Buyers will bolt our actuator to a flat surface with M8 bolts and 16 mm washers, and it must swing on a pin at each end. Design the mounting that holds that pin.

From the pin's centre: the actuator's eye is 20 mm wide along the pin, and its body begins 12 mm away along the stroke. The body's flat side, which faces the surface, lies 22.5 mm from the actuator's centreline. The pin is 7.8 mm in diameter, with 28 mm between its head and its split pin.

The load is 3000 N either way along the actuator, and 4400 N in a jam. It lives outdoors. Each actuator has two, which makes 40,000 a year.

At 40,000 a year a progressive die suits a U-shaped bracket in 2.5 mm S235, zinc-plated. The gap is 21.5 mm for the 20 mm eye, and the outside is 26.5 mm, within the pin's 28.

In a jam the pin bears on the cheeks at 4400 / (2 × 2.5 × 7.8) = 113 MPa, well under yield. The cheeks end in a 9 mm radius round the pin, which clears the actuator's body by 3 mm; lower down they still clear it by about 1.5 mm. The pin stands 36 mm above the surface, so the flat side keeps 13.5 mm of air when the actuator lies parallel to it.

The base is 60 mm long with 8.5 mm holes 35 mm apart, to resist tipping. One lies almost under the pin. With 2.5 mm inside bends the floor is flat for 16.5 mm, just enough for the washers.

The part in FreeCAD (millimetres):

```python
"""Bracket. The base lies on XY, the cheeks stand along Z. The pin's centre is at (49, 0, 36), and the actuator's body lies toward +X from it."""

from math import acos, atan2, cos, degrees, dist, radians, sin
import FreeCAD as App
import Part
from FreeCAD import Vector

BRACKET_L, BRACKET_GAP, BRACKET_T, BRACKET_BEND_R = 60, 21.5, 2.5, 2.5
BRACKET_EYE = (49, 36)
BRACKET_EYE_R, BRACKET_EYE_D = 9, 8.5
BRACKET_TOE, BRACKET_HEEL = 14, 6
BRACKET_BOLTS, BRACKET_BOLT_D = (13, 48), 8.5  # M8 with washers


def polar(radius, angle, centre=(0, 0)):
    return (centre[0] + radius * cos(radians(angle)), centre[1] + radius * sin(radians(angle)))


def cheek_outline(bottom):
    """A bracket's cheek from the height bottom up; x along the base."""
    def touch(point, side):
        way = atan2(point[1] - BRACKET_EYE[1], point[0] - BRACKET_EYE[0])
        return polar(BRACKET_EYE_R, degrees(way + side * acos(BRACKET_EYE_R / dist(point, BRACKET_EYE))), BRACKET_EYE)

    toe, heel = (0, BRACKET_TOE), (BRACKET_L, BRACKET_HEEL)
    corners = [touch(toe, -1), toe, (0, bottom), (BRACKET_L, bottom), heel, touch(heel, 1)]
    points = [Vector(x, 0, z) for x, z in corners]
    top = polar(BRACKET_EYE_R, 60, BRACKET_EYE)
    arc = Part.Arc(points[-1], Vector(top[0], 0, top[1]), points[0]).toShape()
    return Part.Face(Part.Wire(Part.makePolygon(points).Edges + [arc]))


def rounded_block(block_width, bottom, radius):
    """A tall block along X with its two long bottom edges rounded."""
    block = Part.makeBox(BRACKET_L, block_width, 2 * BRACKET_L, Vector(0, -block_width / 2, bottom))
    edges = [e for e in block.Edges
             if abs(e.CenterOfMass.x - BRACKET_L / 2) < 1e-4 and abs(e.CenterOfMass.z - bottom) < 1e-4]
    return block.makeFillet(radius, edges)


width = BRACKET_GAP + 2 * BRACKET_T
channel = rounded_block(width, 0, BRACKET_BEND_R + BRACKET_T).cut(
    rounded_block(BRACKET_GAP, BRACKET_T, BRACKET_BEND_R))

cheek = cheek_outline(0)
cheek.translate(Vector(0, -width, 0))
cheek = cheek.extrude(Vector(0, 2 * width, 0))
toe_edge = [e for e in cheek.Edges if e.CenterOfMass.distanceToPoint(Vector(0, 0, BRACKET_TOE)) < 1e-4]
cheek = cheek.makeFillet(2, toe_edge)
bracket = channel.common(cheek)

holes = [Part.makeCylinder(BRACKET_EYE_D / 2, 2 * width, Vector(BRACKET_EYE[0], -width, BRACKET_EYE[1]), Vector(0, 1, 0))]
for x in BRACKET_BOLTS:
    holes.append(Part.makeCylinder(BRACKET_BOLT_D / 2, 3 * BRACKET_T, Vector(x, 0, -1.5 * BRACKET_T)))
for hole in holes:
    bracket = bracket.cut(hole)

result = bracket.removeSplitter()
Part.show(result)
```
